Cooling water enters and leaves a vacuum pump through two hose connections, 800 a year in all, each sitting in a stainless port and taking a quick coupling. From the port's face the G 3/8 thread is 13 mm deep, with a 20.5 × 1 mm recess for a polyamide sealing ring of 16.8 × 20 × 2 mm; a ledge 16 mm below the axis stands out from the face by up to 5 mm, and the part may stand out 60 mm. The coupling takes a plug 14 mm long, 10 mm in diameter over the first 4 mm from its tip and 12 mm behind, and locks its balls in a 9.5 mm groove 7 to 10 mm from the tip; water at 15 to 30 °C and up to 6 bar flows at 1.5 L/min through a tube of 6 mm bore.

The hexagon has to cover the sealing ring yet turn clear of the ledge. At 17 mm across flats it would cover only 0.1 mm of the ring's 1.6 mm width. At 19 mm it covers at least 1.1 mm, and its corners reach 11 mm from the axis, 5 mm short of the ledge.

I turn the part from hexagon bar in brass C360, which cuts freely, does not rust in water and does not gall in a stainless thread. A 1 mm collar under the hexagon centres the ring, and a 2 mm relief below it lets the threading tool run out.

The 6 mm bore matches the tube: 25 cm³/s / 28 mm² = 0.9 m/s. It leaves a 1.75 mm wall at the ball groove. There, 6 bar on a 12 mm circle pulls with 68 N, and 68 N / 43 mm² = 1.6 MPa.

A 17 mm neck sets the coupling 16 mm out from the port's face, clear of the ledge.

The model, in build123d:

```python
"""Water nipple: z = 0 is the underside of the hexagon, 1 mm out from the port's face; z runs outward to the tip."""

from collections import namedtuple
from build123d import *

Groove = namedtuple("Groove", "r z0 z1")


def top(z):
    return Plane.XY.offset(z)


BODY_R = 154
G38 = 16.662
COLLAR_H = 1
RUN_OUT = 3
NIPPLE_AF = 19
NIPPLE_L = 29
NIPPLE_STUD = 12
NIPPLE_OUT = [(G38 / 2 - 1, -NIPPLE_STUD), (G38 / 2, 1 - NIPPLE_STUD), (G38 / 2, 0), (11, 0), (11, 6), (9.4, 7), (8.5, 7), (8.5, 14), (7.5, 15),
              (6, 15), (6, 24), (5, 25), (5, NIPPLE_L - 1), (4.4, NIPPLE_L)]  # the plug of a quick coupling, whose balls lock in the groove behind the plug's own 12 mm collar
NIPPLE_IN = [(3, -NIPPLE_STUD), (3, NIPPLE_L)]
NIPPLE_GROOVES = [Groove(G38 / 2 - 1, -RUN_OUT, -COLLAR_H), Groove(4.75, 19, 22)]


def turn(outside, inside=None, grooves=(), inner_grooves=()):
    """Revolves the section between two rising profiles of (r, z), less its grooves."""
    with BuildSketch(Plane.XZ, mode=Mode.PRIVATE) as section:
        Polygon(*outside, *(inside or [(0, outside[0][1]), (0, outside[-1][1])])[::-1], align=None)
        for cuts, way in ((grooves, Align.MIN), (inner_grooves, Align.MAX)):
            for r, z0, z1 in cuts:
                with Locations((r, z0)):
                    Rectangle(BODY_R, z1 - z0, align=(way, Align.MIN), mode=Mode.SUBTRACT)
    revolve(section.sketch, Axis.Z)


def hexagon(flats, z0, z1, mode=Mode.ADD):
    with BuildSketch(top(z0), mode=Mode.PRIVATE) as outline:
        RegularPolygon(flats / 2, 6, major_radius=False)
    extrude(outline.sketch, z1 - z0, mode=mode)


with BuildPart() as nipple:
    turn(NIPPLE_OUT, NIPPLE_IN, NIPPLE_GROOVES)
    hexagon(NIPPLE_AF, -NIPPLE_STUD, NIPPLE_L, Mode.INTERSECT)

result = nipple.part
```
